This wall closes the back of a machine's base and carries its fluid connections. All positions are from the centre of the frame opening, seen from inside the cabinet: x to the right, y up.

- Opening in an aluminium frame: 560 mm wide, 287 mm high. All four sides have a slot 6.5 mm wide and 7.5 mm deep.
- The wall slides in from above, before the upper rail, and must not need screws.
- Three bulkhead fittings with M12 threads, 15 mm long, with 6 mm nuts: at (-262, 98.5), (92, 48.5) and (208, 48.5).
- One hose elbow with an M16 thread at (60, 8.5), directly under a drain, so its height and side position matter.
- Load: pull on hoses by hand.
- 15 to 30 °C, occasional drips. 20 a year.

A slotted frame on all sides means that a plain sheet can be held by its edges. I take 6 mm ABS, which has 0.5 mm of play in the slot and leaves 9 mm of the M12 threads for a 6 mm nut. It is CNC-routed with all holes in one go. It must not be laser-cut: ABS melts and chars under the beam, can catch fire, and gives off fumes with hydrogen cyanide.

The sheet is 574 x 301.2 mm. Sideways it has 0.5 mm at each slot floor. ABS grows about 0.06 mm per metre and kelvin more than aluminium, so that 1 mm is used up only after 29 K, twice the room's range. Upwards it stands on the lower slot's floor with 0.8 mm free above. Its middle is therefore 0.4 mm below the opening's, and I cut every hole 0.4 mm higher in the sheet to put the fittings where they belong.

Holes are 12.5 mm and 16.5 mm, 0.5 mm over the threads. Corners are rounded to 7 mm.

The part in build123d (millimetres):

```python
"""Rear panel."""

from build123d import *

WIDTH = 610
PROFILE = 25
SLOT_DEPTH = 7.5
FLOOR_RAIL, BEARER_RAIL, DECK_RAIL, CEILING_RAIL, ROOF_RAIL = LEVELS = (55.5, 367.5, 392.5, 964.5, 1205.5)
RAIL_L = WIDTH - 2 * PROFILE
PANEL_T = 6
TUCK = 7
PANEL_CORNER = 3
BASE_H = BEARER_RAIL - FLOOR_RAIL - PROFILE
BASE_Z = (FLOOR_RAIL + BEARER_RAIL) / 2
SETTLE = 0.4  # an upright panel stands on the floor of its slot, with twice this above it to grow into
DRAIN_AT = (60, 235)
DRAIN_UNION_Z = 220
DRAIN_D = 16
UNIONS_AT, UNION_HOLE = [(-262, 310), (92, 260), (208, 260)], 12.5  # gas, rinse water and waste
CUT = Mode.SUBTRACT


def sheet(size, thickness, holes=(), corner=PANEL_CORNER):
    """A flat rectangle with holes given as (diameter, places)."""
    with BuildPart() as part:
        with BuildSketch():
            RectangleRounded(*size, corner)
            for d, places in holes:
                with Locations(*places):
                    Circle(d / 2, mode=CUT)
        extrude(amount=thickness)
    return part.part


def moved(places, dx, dy):
    return [(x + dx, y + dy) for x, y in places]


width = RAIL_L
height = BASE_H
holes = [(UNION_HOLE, moved(UNIONS_AT, 0, SETTLE - BASE_Z)), (DRAIN_D + 0.5, [(DRAIN_AT[0], DRAIN_UNION_Z + SETTLE - BASE_Z)])]
thickness = PANEL_T

result = sheet((width + 2 * TUCK, height + 2 * (SLOT_DEPTH - SETTLE)), thickness, holes, TUCK)
```
